Under the control panel of an ABS housing we need one part that holds the panel's circuit board and receives the lid's four posts. x runs down the panel, y from its centreline.

- The board is 132 × 79 mm, centred at (84, 0). Its screws, 2.9 mm tapping, are at (22, 24), (78, -29), (74, 34), (108, 24), (145, -24) and (145, 24).
- Its key switches are 9 mm high. They must end 0.4 mm above the outside of the panel, which is 2.6 mm thick.
- The posts have 6.9 mm spigots at (23.5, ±45), leaning 5.8°, and (168.8, ±40), leaning 12.8°. These places are on the board's side of the part; the posts' tops lean toward x = 0.
- Two 3 mm pins through the panel, at (90, -45.5) and (130, 45.5), set the position.

The housing's side walls are about 113 mm apart here. Volume: 300 a year.

The key switches set the thickness: 9 - 2.6 - 0.4 = 6 mm between board and panel. A flat plate of 6 mm gives that everywhere, so I rout it from ABS sheet, which cements well to the ABS panel. No mould is needed. A laser would melt the edges of ABS this thick and give off hydrogen cyanide. A 3 mm cutter leaves radii of 1.5 mm where the lugs meet the ring, and nothing sits there.

The outline is 164 × 101 mm. A window 2 mm larger than the board each way leaves room for keys and display. The ring is widest at the front, 25 mm, where the posts lean most.

Six lugs, 7 mm wide, reach in from the ring to the board's screws. Each has a 2.3 mm pilot hole for a tapping screw.

The post sockets are 7 mm holes, drilled in a jig at 5.8° and 12.8°, because the router cuts only square to the sheet. The two 3 mm pin holes are far apart and on opposite sides, so the frame can't turn while the cement sets.

CAD program (OpenSCAD, mm):

```openscad
// Panel frame.

$fn = 96;

PILOT = 2.3;  // for a 2.9 tapping screw
SHELL_TOP = 70;
SHELL_DEEP = 68;
CREST_X = 25;
CREST_SLOPE = 5.8;
BELLY_X = 92;
BELLY_SLOPE = 7;
SHELL_WALL = 2.6;
POST_SPIGOT = 7;
REAR_POST = [47.5, 45];
FRONT_POST = [113, 40];
// cemented under the panel; carries its board and the posts
PANEL_FRAME_X = 94;
PANEL_FRAME = [164, 101];
PANEL_GAP = 6;
STUB_D = 7;
// place that frame
PANEL_PINS = [[90, -45.5], [130, 45.5]];
PANEL_PIN = [3, 8];
PANEL_BOARD_X = 84;
PANEL_BOARD = [132, 79];
PANEL_STUBS = [[22, 24], [78, -29], [74, 34], [108, 24], [145, -24], [145, 24]];
eps = 0.01;

module rounded_rectangle(size, r) {
    offset(r = r)
        square([size[0] - 2 * r, size[1] - 2 * r], center = true);
}

// Where a lug meets the ring: at the board's end or at its side.
function stub_root(p) =
    abs(p[0] - PANEL_BOARD_X) > PANEL_BOARD[0] / 2 - 10
        ? [PANEL_BOARD_X + sign(p[0] - PANEL_BOARD_X) * (PANEL_BOARD[0] / 2 + 2), p[1]]
        : [p[0], sign(p[1]) * (PANEL_BOARD[1] / 2 + 2)];

// A ring round the panel's board, with a lug for each of its screws.
module panel_frame_outline() {
    difference() {
        translate([PANEL_FRAME_X, 0])
            rounded_rectangle(PANEL_FRAME, 4);
        translate([PANEL_BOARD_X, 0])
            rounded_rectangle([PANEL_BOARD[0] + 2, PANEL_BOARD[1] + 2], 2);
    }
    for (p = PANEL_STUBS)
        hull() {
            translate(p) circle(d = STUB_D);
            translate(stub_root(p)) circle(d = STUB_D);
        }
}

module holes(diameter, places) {
    for (p = places)
        translate([p[0], p[1], -eps])
            cylinder(d = diameter, h = PANEL_GAP + 2 * eps);
}

// From the shell's frame to that of the underside of the panel's frame.
module from_panel_back() {
    translate([0, 0, SHELL_WALL + PANEL_GAP])
        rotate([0, -CREST_SLOPE, 0])
            translate([-CREST_X, 0, -SHELL_TOP])
                children();
}

// The posts' axes, from their feet up through the panel's frame.
module post_sockets() {
    length = SHELL_TOP + SHELL_DEEP;
    from_panel_back()
        for (side = [-1, 1]) {
            translate([REAR_POST[0], side * REAR_POST[1], -SHELL_DEEP])
                cylinder(d = POST_SPIGOT, h = length);
            translate([BELLY_X, 0, -SHELL_DEEP])
                rotate([0, -BELLY_SLOPE, 0])
                    translate([FRONT_POST[0], side * FRONT_POST[1], SHELL_WALL])
                        cylinder(d = POST_SPIGOT, h = length);
        }
}

difference() {
    linear_extrude(PANEL_GAP)
        panel_frame_outline();
    holes(PILOT, PANEL_STUBS);
    holes(PANEL_PIN[0], PANEL_PINS);
    post_sockets();
}
```
